Our boat's crossbeams are 40 × 40 × 3 square aluminium tube, laid flat on the hulls. Each is held down by M8 bolts that pass vertically through both walls into threads in the deck. A 16 mm washer lies under each head.

Tightened to 4 kN, a bolt would squeeze the hollow tube flat and then work loose. Design a part that prevents this. It has to go in from above after the beam is in place, since the tube's ends are far away. The upper hole in the beam will be drilled to suit you; the lower one is 9.

There are 16 bolts on a boat, so 32 parts a year, outdoors on fresh water.

A plain sleeve round the bolt carries the clamping force past the upper wall. It stands on the inside of the lower wall and ends flush with the beam's top, so it is 40 − 3 = 37 long.

It is sawn from drawn 6061 tube, 12 outside with a 1.5 wall, and tumbled to take off the burrs. The 9 mm bore clears the bolt. The section is 49.5 mm², so 4 kN gives 81 MPa, about a third of yield.

Twelve outside is also small enough for the washer. It covers the sleeve and still overlaps the rim of the beam's upper hole, to be drilled 12.2, which holds that wall down without loading it. The sleeve can't fall through, because the lower hole is only 9.

The part in CadQuery (millimetres):

```python
"""Beam sleeve."""

import cadquery as cq

TUBE, TUBE_WALL = 40, 3
SLEEVE_D = 12
SLEEVE_WALL = 1.5
SLEEVE_NIP = 0.5  # only for a sleeve through two stacked tubes, which ends so far under the topmost wall; with one tube it takes nothing off


def ring(outside, inside, start, end):
    """A plain tube or disc along z."""
    return (
        cq.Workplane("XY")
        .workplane(offset=start)
        .circle(outside / 2)
        .circle(inside / 2)
        .extrude(end - start)
    )


def sleeve_length(tubes):
    return tubes * (TUBE - TUBE_WALL) - (tubes - 1) * SLEEVE_NIP


def make_crush_sleeve(tubes):
    """Stands with z = 0 on the inside of the beam's lower wall; for one tube it ends flush with the beam's top, under the washer."""
    return ring(SLEEVE_D, SLEEVE_D - 2 * SLEEVE_WALL, 0, sleeve_length(tubes))


result = make_crush_sleeve(1)
```
